The first segment of a prosthetic thumb joins a fixed steel knuckle to a steel tip fork, both 6 mm wide. From the 3 mm knuckle axle, x runs to the tip and y to the back; the fork's 2.5 mm axle is at x = 39. The knuckle is round to 9 mm from its axle, with a keel that reaches 10 mm on the palm side and a tang that runs back between y = -8 and -2 when the thumb is straight. The segment turns 80° round the knuckle, inside a hollow of 9.5 mm radius that is open on the palm side, and the tip folds 83° with it. A 1.5 mm link crosses inside, from 5 mm off the knuckle axle on the back to 5 mm off the tip axle on the palm side. A return spring, 8.5 mm across and reaching 7.3 mm from the middle plane, surrounds the knuckle axle on one side. A 0.8 mm cord, led round a steel quadrant in the knuckle's slit, arrives at (3, -8.6), rising 30°, and pulls up to 160 N. When straight, the fork's heel needs a stop at y = 1, up to 7 mm behind its axle; a 2 mm pin, 18 mm long, at 6.55 mm radius and 232° stops the knuckle. The worst push is 50 N, 33 mm beyond the tip axle. 300 a year.

Slots, a crossing tunnel and a ring-shaped pocket inside one slim body would be awkward to mould or mill, so the segment is printed in PA12 powder. The pivot bores are then reamed in line, 0.08 mm over their axles' nominal size.

Both forks run in 6.6 mm slots, with 0.3 mm a side. The body is 20.5 mm wide at the knuckle, which leaves about 2 mm of wall outside the spring's pocket. A hub stays standing inside the coil, so the axle bears on that side too. Toward the tip the width falls to 15.5 mm.

The cord enters a 1.2 mm hole and is knotted in a 3 mm pocket open to the side, where it can be replaced.

A ledge catches the fork's heel. The push puts 50 x 33 / 5.65 = 292 N on about 11 mm², or 26 MPa. The stop pin sees 50 x 72 / 6.55 = 550 N, about 24 MPa in the nylon. Both suit a passing load only.

The model, in CadQuery:

```python
"""Thumb segment."""

import cadquery as cq
from math import cos, radians, sin, sqrt

KNUCKLE_POSE = 20
LONG = 39
FORK_W, SLIT_W, SIDE_GAP = 6, 1.8, 0.3  # a link has 0.3 of side play in its slits
KNUCKLE_R = 9
AXLE_D = 3
TIP_AXLE_D = 2.5
STOP_D = 2
NYLON_PLAY = 0.08  # in both pivot bores, so that the knurl round each steel axle passes on its way in
STOP_R = 6.55
STOP_ANGLE = 232
TANG_Y = -5
TANG_H = 6
HEEL_END = -7
HEEL_Y = 1
LEDGE_X = -4.3
CORD_D, CORD_HOLE = 0.8, 1.2
QUADRANT_R = 6.8
QUADRANT_SHIFT = 2.4
QUADRANT_ANGLE = 255
CORD_R, KEEL_R = QUADRANT_R + CORD_D / 2, QUADRANT_R + CORD_D  # the knuckle's keel flanks the cord
CORD_OFF, KNOT_AT = 300, 11.5  # where the cord leaves its quadrant, and how far on it is knotted
THUMB_SEGMENT = (LONG, 20.5, 15.5, 5, 6.2, 1)
NOSE_R, NOSE_ANGLE, SEGMENT_EDGE, SLOT_LIP = 3.7, -62, 2.3, 6
DIMPLE_D, DIMPLE_DEPTH = 7.5, 0.9  # round each end of the knuckle's axle
FINGER_SPRING = (0.6, 6, 105)  # the fingers' spring: its 0.6 wire places the leg's seat, which takes the thumb's 0.7 wire too
COIL_R = 3.9
COIL_FROM, COIL_SHORT = 278, 30  # where the coils begin, and how far the last is short of a full turn
SPRING_LEG = 5
SPRING_HUB, SPRING_ROOM, SPRING_DEPTH, LEG_SEAT = 3, 4.8, 7.8, 1.4  # 0.4 a side clear of the free coil outside and the shut coil inside
KNOT_D = 3


def polar(r, angle):
    return cq.Vector(r * cos(radians(angle)), r * sin(radians(angle)))


QUADRANT_AT, STOP_AT = polar(QUADRANT_SHIFT, QUADRANT_ANGLE), polar(STOP_R, STOP_ANGLE)
KNOT = QUADRANT_AT + polar(CORD_R, CORD_OFF) + polar(KNOT_AT, CORD_OFF + 90)
CORD_BORE = cq.Plane(origin=KNOT, normal=polar(1, CORD_OFF - 90))


def segment_skin(length, root_w, nose_w, back, belly):
    nose = cq.Vector(length, 0)
    crown, heel, brow, chin = polar(KNUCKLE_R, 74), polar(KNUCKLE_R, -76), nose + polar(NOSE_R, 80), nose + polar(NOSE_R, NOSE_ANGLE)
    widths = [(-11, root_w - 1), (2, root_w + 1), (12, root_w), (16, nose_w - 1), (30, nose_w), (length + 6, nose_w)]
    side_view = (
        cq.Workplane("XY", origin=(0, 0, -root_w))
        .moveTo(crown.x, crown.y)
        .threePointArc((-KNUCKLE_R, 0), heel)
        .bezier([heel, heel + polar(7, 14), (14, 0.6 - belly), (length - 9, -belly)])
        .bezier([(length - 9, -belly), (length - 9 + (length - 23) / 4, -belly - 0.15), chin - polar(4, NOSE_ANGLE + 90), chin])
        .threePointArc(nose + polar(NOSE_R, 0), brow)
        .bezier([brow, brow + polar(8, 170), (length / 2, back - 1.5), crown + polar(12, -16), crown])
        .close()
        .extrude(2 * root_w)
    )
    top_view = (
        cq.Workplane("XZ", origin=(0, 2 * KNUCKLE_R, 0))
        .bezier([(x, -w / 2) for x, w in widths])
        .lineTo(widths[-1][0], widths[-1][1] / 2)
        .bezier([(x, w / 2) for x, w in reversed(widths)])
        .close()
        .extrude(4 * KNUCKLE_R)
    )
    return (
        side_view.intersect(top_view)
        .edges()
        .filter(lambda e: abs(e.Center().z) > nose_w / 3)
        .fillet(SEGMENT_EDGE)
    )


def segment_holes(length):
    return [(cq.Vector(0, 0), AXLE_D + NYLON_PLAY), (cq.Vector(length, 0), TIP_AXLE_D + NYLON_PLAY), (STOP_AT, STOP_D)]


sizes = THUMB_SEGMENT

length, root_w, *_, knot_side = sizes
skin, slot = segment_skin(*sizes[:-1]), FORK_W / 2 + SIDE_GAP

# slots for the knuckle and the tip fork
keel_room = QUADRANT_SHIFT + KEEL_R + SIDE_GAP
keel_x = sqrt(keel_room**2 - 5**2)
back = HEEL_END - 0.7
# the ledge stands between the heel's way and the link pin's
fork_room = [(back, -9), (6, -9), (6, 6), (back, 6), (back, HEEL_Y), (LEDGE_X, HEEL_Y), (LEDGE_X, -0.5), (back, -3.3)]
slots = (
    cq.Workplane("XY")
    .moveTo(-keel_x, 5)
    .threePointArc((0, -keel_room), (keel_x, 5))
    .close()
    .extrude(slot, both=True)
    .moveTo(0, 0)
    .circle(KNUCKLE_R + SIDE_GAP)
    .extrude(slot, both=True)
    .moveTo(0, 0)
    .rect(SLOT_LIP, KNUCKLE_R + 1, centered=False)
    .extrude(slot, both=True)
    .moveTo(TANG_H / 2 - TANG_Y + SIDE_GAP - 20, -12)
    .rect(20, 12, centered=False)
    .extrude(slot, both=True)
    .polyline([(length + x, y) for x, y in fork_room])
    .close()
    .extrude(slot, both=True)
)

# tunnel for the link
tunnel = (
    cq.Workplane("XY")
    .polyline([(6, -0.4), (length - 7.7, -5.1), (length - 4, -5.1), (length - 4, -0.4), (6, 5.6)])
    .close()
    .extrude(SLIT_W / 2 + SIDE_GAP, both=True)
)

# the spring's pocket round the axle's hub, and its leg's seat
pocket_h = SPRING_DEPTH - slot + 0.1
spring_pocket = (
    cq.Workplane("XY", origin=(0, 0, -SPRING_DEPTH))
    .circle(SPRING_ROOM)
    .extrude(pocket_h)
    .transformed(rotate=(0, 0, COIL_FROM + COIL_SHORT + KNUCKLE_POSE))
    .moveTo(COIL_R + FINGER_SPRING[0] / 2 - LEG_SEAT, -SPRING_LEG - 0.5)
    .rect(LEG_SEAT, SPRING_LEG + 0.5, centered=False)
    .extrude(pocket_h)
    .moveTo(0, 0)
    .circle(SPRING_HUB)
    .cutBlind(pocket_h)
)

# cord hole
cord_hole = cq.Workplane(CORD_BORE).circle(CORD_HOLE / 2).extrude(KNOT_AT - 4)

# pocket for the knot
knot_pocket = (
    cq.Workplane("XY", origin=KNOT - cq.Vector(0, 0, knot_side))
    .circle(KNOT_D / 2)
    .extrude(knot_side * root_w)
)

dimple = (
    cq.Workplane("XZ")
    .polyline([
        (0, root_w / 2 - DIMPLE_DEPTH),
        (AXLE_D / 2, root_w / 2 - DIMPLE_DEPTH),
        (DIMPLE_D / 2, root_w / 2),
        (0, root_w / 2),
    ])
    .close()
    .revolve(360, (0, 0, 0), (0, 1, 0))
)

part = (
    skin.cut(slots)
    .cut(tunnel)
    .cut(spring_pocket)
    .cut(cord_hole)
    .cut(knot_pocket)
    .cut(dimple)
    .cut(dimple.mirror("XY"))
)
for at, d in segment_holes(length):
    part = part.cut(cq.Workplane("XY", origin=at).circle(d / 2).extrude(root_w, both=True))

result = part
```
